By turning this part 60°, the customer shifts a rocker's pivot and so a conveyor's speed. Datum: its axis and the housing face above it; angles anticlockwise from the pivot's direction, seen from above.
- Housing: web 4 thick with a bore of 23; recess Ø50 below.
- Clamp plate on the web, 5 thick: four M5x12 screws at radius 7.5, 28 kN together. A 5 mm hex key passes through its middle.
- Stop pin Ø5, radius 19.5, standing 5.5 down: at 150° when fast, 210° when slow.
- Rocker pivot 12 off the axis: needle cup, bore 15, from 20.5 to 38.5 down, open at its top, kept on by a 15 mm circlip. Load 2.9 kN at 26.5 down.
- Push-rod eye Ø19, 7.5 to 19.5 down, circling 20 mm from the pivot between -28° and -145°.

Yearly: 400.

Pivot, disc and journal are one piece, so no joint lies between the 2.9 kN load and the clamp. It is turned on two centres from 16MnCr5. Only the 15 mm needle track is case-hardened and ground; threads and hex socket stay soft.

The disc is 48 across and 6 thick, and the clamp pulls it against the housing. Its arc slot, 5.2 wide, meets the stop pin at both ends of the 60°. The journal ends 0.5 mm below the web's top, so the clamp plate bears on the housing and not on the journal.

The post is 19.5 mm thick, which leaves 0.75 mm to the push rod's eye. At the disc it sees 2,900 x 20.5 = 59 N m, or 82 MPa if it stood alone. A buttress on the side that the push rod never reaches stiffens it.

A 19 mm collar ends 0.1 mm above the needle cup and closes its open top.

CAD program (build123d, mm):

```python
"""Adjuster. Z runs up from the housing's underside, so the brief's housing face is at z = 48.5; the pivot lies toward +x."""

import math
from build123d import *

def polar(radius, angle, centre=(0, 0)):
    return (centre[0] + radius * math.cos(math.radians(angle)), centre[1] + radius * math.sin(math.radians(angle)))


LEAD_IN = 0.5
POCKET_R = 6.5
PIVOT_NEEDLES = (15, 21, 18)
PIVOT_CLIP = (14.3, 2.2)
CLIP_GROOVE_W = 1.1
END_FLOAT = 0.1
RELIEF_W, RELIEF_DEPTH = 1, 0.2  # at ground shoulders
ROCKER_TOP = 28
ROCKER_HUB_Z = ROCKER_TOP - PIVOT_NEEDLES[2]
PIVOT_OFFSET = 12
SETTING_RANGE = 60
DISC_D, DISC_T, POST_D, POST_COLLAR_D, PIVOT_TIP = 48, 6, 19.5, 19, 3
BUTTRESS_BACK, BUTTRESS_W, BUTTRESS_Z = 12, 14, 29
JOURNAL_D, JOURNAL_PLAY, JOURNAL_TOP, SETTING_HEX, HEX_DEPTH, HEX_PILOT_DEPTH = 23, 0.04, 52, 5, 5, 6.5
CLAMP_THREAD = 8
CLAMP_SCREWS = [polar(7.5, 90 * k) for k in range(4)]
STOP_R = 19.5
STOP_SLOT_W = 5.2
PAD_Z = 48.5
DISC_Z = PAD_Z - DISC_T
PITCH = {3: 0.5, 4: 0.7, 5: 0.8, 6: 1}  # ISO metric coarse
ON_BASE = (Align.CENTER, Align.CENTER, Align.MIN)


def cylinder(d, z0, z1, at=((0, 0),), on=Plane.XY, mode=Mode.ADD):
    """Round bosses between two heights over a plane."""
    with Locations(on.offset(min(z0, z1))), Locations(*at):
        Cylinder(d / 2, abs(z1 - z0), align=ON_BASE, mode=mode)


def bore(d, z0, z1, at=((0, 0),), on=Plane.XY):
    cylinder(d, z0, z1, at, on, Mode.SUBTRACT)


def pilot_depth(size, thread):
    """How deep the tap drill goes for that length of thread."""
    return thread + 3 * PITCH[size]


def tapped(size, z, thread, at=((0, 0),), on=Plane.XY):
    """Metric holes from height z; a negative length of thread runs downward."""
    bore(size, z, z + thread, at, on)
    bore(size - PITCH[size], z, z + math.copysign(pilot_depth(size, abs(thread)), thread), at, on)


def groove(root_d, z0, z1, at=(0, 0), reach=2.5):
    """A turned groove in a shaft."""
    with BuildSketch(Plane.XZ.offset(-at[1])) as section:
        with Locations((at[0] + root_d / 2, min(z0, z1))):
            Rectangle(reach, abs(z1 - z0), align=Align.MIN)
    revolve(section.sketch, Axis((*at, 0), (0, 0, 1)), mode=Mode.SUBTRACT)


def relief(d, shoulder, way, at=(0, 0)):
    """The run-out for the grinding wheel beside a shoulder."""
    groove(d - 2 * RELIEF_DEPTH, shoulder, shoulder + way * RELIEF_W, at)


def hex_socket(across, z, depth):
    with BuildSketch(Plane.XY.offset(z)) as socket:
        RegularPolygon(across / 2, 6, major_radius=False)
    extrude(socket.sketch, -depth, mode=Mode.SUBTRACT)


def rims(builder, d, height, axis=Axis.Z):
    """The round edges of that diameter at that height."""
    found = builder.edges().filter_by(GeomType.CIRCLE).filter_by(lambda edge: abs(2 * edge.radius - d) < 1e-3)
    return found.filter_by_position(axis, height - 1e-3, height + 1e-3)


def span(x0, x1, y0, y1, radius=0, mode=Mode.ADD):
    """A rectangle between its four sides."""
    with Locations((x0, y0)):
        if radius:
            RectangleRounded(x1 - x0, y1 - y0, radius, align=Align.MIN, mode=mode)
        else:
            Rectangle(x1 - x0, y1 - y0, align=Align.MIN, mode=mode)


def at_height(z, sketch):
    return Plane.XY.offset(z) * sketch


def buttress_outline():
    """The pivot's post, and a buttress that ties it to the clamp on the side where the push rod doesn't pass."""
    with BuildSketch() as outline:
        span(-BUTTRESS_BACK, PIVOT_OFFSET + POST_D / 2, 0, BUTTRESS_W)
        fillet(outline.vertices().group_by(Axis.Y)[-1], POST_D / 2)
        with Locations((PIVOT_OFFSET, 0)):
            Circle(POST_D / 2)
        fillet(outline.vertices().sort_by_distance((0, 0, 0))[0], POCKET_R)
    return outline.sketch


def stop_slot():
    with BuildSketch() as outline:
        with BuildLine(mode=Mode.PRIVATE) as middle:
            CenterArc((0, 0), STOP_R, 180 - SETTING_RANGE / 2, SETTING_RANGE)
        SlotArc(middle.edges()[0], STOP_SLOT_W)
    return outline.sketch


pin, shoulder, journal_d = (PIVOT_OFFSET, 0), ROCKER_TOP + END_FLOAT, JOURNAL_D - JOURNAL_PLAY
with BuildPart() as adjuster:
    cylinder(DISC_D, DISC_Z, PAD_Z)
    extrude(at_height(DISC_Z, stop_slot()), DISC_T, dir=(0, 0, 1), mode=Mode.SUBTRACT)
    # The rocker's pivot, a ground track for an HK1518. At 3 kN it leans by 0.1 degree.
    extrude(at_height(BUTTRESS_Z, buttress_outline()), DISC_Z - BUTTRESS_Z, dir=(0, 0, 1))
    cylinder(POST_COLLAR_D, shoulder, BUTTRESS_Z, [pin])
    cylinder(PIVOT_NEEDLES[0], ROCKER_HUB_Z - PIVOT_TIP, shoulder, [pin])
    relief(PIVOT_NEEDLES[0], shoulder, -1, pin)
    groove(PIVOT_CLIP[0], ROCKER_HUB_Z, ROCKER_HUB_Z - CLIP_GROOVE_W, pin)
    # Journal, with the clamp's threads and a socket for a 5 mm hex key. Two of the threads' pilot holes break through the disc's underside
    cylinder(journal_d, PAD_Z, JOURNAL_TOP)
    chamfer(rims(adjuster, DISC_D, PAD_Z) + rims(adjuster, journal_d, JOURNAL_TOP) + rims(adjuster, PIVOT_NEEDLES[0], ROCKER_HUB_Z - PIVOT_TIP), LEAD_IN)
    tapped(5, JOURNAL_TOP, -CLAMP_THREAD, CLAMP_SCREWS)
    hex_socket(SETTING_HEX, JOURNAL_TOP, HEX_DEPTH)
    bore(SETTING_HEX, JOURNAL_TOP - HEX_PILOT_DEPTH, JOURNAL_TOP)

result = adjuster.part
```
